A toy's wheels may roll forward only. Each axle carries a ratchet wheel, and we need the piece that stops it from turning back.

Datum: the top of the flat sole plate, directly below the axle. The axle is 4.0 mm up. Under the ratchet the plate has a window 4.5 mm wide, from 6.5 mm ahead of the axle to 3.5 mm behind it. The ratchet is 1.5 mm thick and has ten teeth, 4.0 mm radius at the tips and 3.24 at the roots, with radial stop faces. A 2 mm rivet in the plate is available 15 mm ahead of the axle. When the toy rolls forward, the lowest tooth moves away from that rivet.

In the locked direction a tooth can push with 8 N, when the motor stalls. In the free direction the drag should be well under 1 N, and the piece must fall into every tooth by itself, toy upside down or not. It clicks about 14 times with each step. Four per toy: 200,000 a year.

Spring and stop can be one leaf, with no pivot. It is stamped from phosphor bronze, 0.2 mm thick.

A 6 × 6 mm foot with a 2.1 mm hole is riveted flat on the plate. From it a leaf 3 mm wide, twice the ratchet's width, rises at 3° and ends 0.1 mm short of the axle's centre line, under a tooth's root. It is bent 2° further than it sits, so it always presses upward.

The sprung length is 10.9 mm, with a rate of about 0.5 N/mm. Passing a tooth, the tip is pushed down by 0.76 mm on top of the 0.38 preload. That takes 0.6 N and about 320 MPa at the root, so the strip must be of spring temper.

Backward, the tooth pushes along the leaf. With its tip caught in the tooth, the leaf buckles at about 37 N, against the 8 N it has to hold.

The model, in build123d:

```python
"""Pawl, drawn as it sits, without the further 2 degrees of bend.

Origin on the plate's top at the rivet, 15 mm ahead of the brief's datum; x runs back toward the axle, z up.
AXLE_Z and SOLE_Z count from the floor, 2 mm below the plate's top.
"""

import math
from collections import namedtuple
from build123d import *

TIN = 0.3
AXLE_Z = 6
HINGE_T = 0.4
SOLE_Z, SOLE_T = 1.5, 0.5
RATCHET_R = 4
RATCHET_TEETH = 10
PAWL_L, PAWL_W, PAWL_T, PAWL_ROOT = 15, 3, 0.2, 4
Rivet = namedtuple("Rivet", "d bore head high grip")
TIN_RIVET = Rivet(2, 1.4, 3.6, 0.6, TIN + HINGE_T)
RIVET_PLAY = 0.1
Bend = namedtuple("Bend", "at way wide angle radius fitted free", defaults=(None, 0))
Flat = namedtuple("Flat", "sketch thick bends")


def neutral(thick, radius):
    return 0.38 if radius <= thick else 0.43 if radius <= 3 * thick else 0.5


def allowance(thick, angle, radius, k=None):
    return math.radians(abs(angle)) * (radius + (k or neutral(thick, radius)) * thick)


def folded(flat, fitted=True):
    """The flat with its bends made, which are listed from the base outward."""
    t, zones, rest = flat.thick, [], flat.sketch
    for bend in flat.bends:
        angle, radius, k = (*bend.fitted, 0.5) if fitted and bend.fitted else (bend.angle, bend.radius, None)
        if angle:
            length, root = allowance(t, angle, radius, k), Location((*bend.at, 0), bend.way)
            rest = rest.cut(root * Pos(length / 2, 0) * Face.make_rect(length, bend.wide))
            zones.append((root, length, bend.wide, angle, radius))
    faces = rest.faces()
    under = lambda root, x: min(range(len(faces)), key=lambda i: faces[i].distance_to((root * Pos(x, 0)).position))
    places, solids = {}, []
    for root, length, wide, angle, radius in zones:
        parent = places.setdefault(under(root, -0.02), Location()) * root
        centre = t + radius if angle > 0 else -radius
        places[under(root, length + 0.02)] = parent * Pos(0, 0, centre) * Rot(0, -angle, 0) * Pos(-length, 0, -centre) * root.inverse()
        section = Face.make_rect(wide, t, Plane((0, 0, t / 2), (0, 1, 0), (1, 0, 0)))
        solids.append(parent * Solid.revolve(section, abs(angle), Axis((0, 0, centre), (0, -angle, 0))))
    solids += [places.get(i, Location()) * Solid.extrude(face, (0, 0, t)) for i, face in enumerate(faces)]
    return solids[0].fuse(*solids[1:]) if zones else solids[0]


def tongue(at, way, wide, length, corner=None):
    """A tab or flange with rounded corners that stands out of an edge."""
    with BuildSketch() as shape:
        with Locations((length / 2 - 0.25, 0)):
            Rectangle(length + 0.5, wide)
        fillet(shape.vertices().group_by(Axis.X)[-1], corner or min(0.4 * wide, 0.6 * length))
    return shape.sketch.moved(Location((*at, 0), way))


RATCHET_ROOT = RATCHET_R * math.cos(2 * math.pi / RATCHET_TEETH)


def pawl_flat():
    """Its tip stands under the ratchet, just short of a tooth."""
    reach, rise = PAWL_L - PAWL_ROOT - 0.1, AXLE_Z - RATCHET_ROOT - SOLE_Z - SOLE_T - PAWL_T
    with BuildSketch() as flat:
        RectangleRounded(6, 6, 1.5)
        add(tongue((0, 0), 0, PAWL_W, PAWL_ROOT + math.hypot(reach, rise), 0.2))
        Circle((TIN_RIVET.d + RIVET_PLAY) / 2, mode=Mode.SUBTRACT)
    return Flat(flat.sketch, PAWL_T, [Bend((PAWL_ROOT, 0), 0, PAWL_W, math.degrees(math.atan2(rise, reach)), 1, free=2)])


flat = pawl_flat()
fitted = True

with BuildPart() as piece:
    add(folded(flat, fitted))

result = piece.part
```
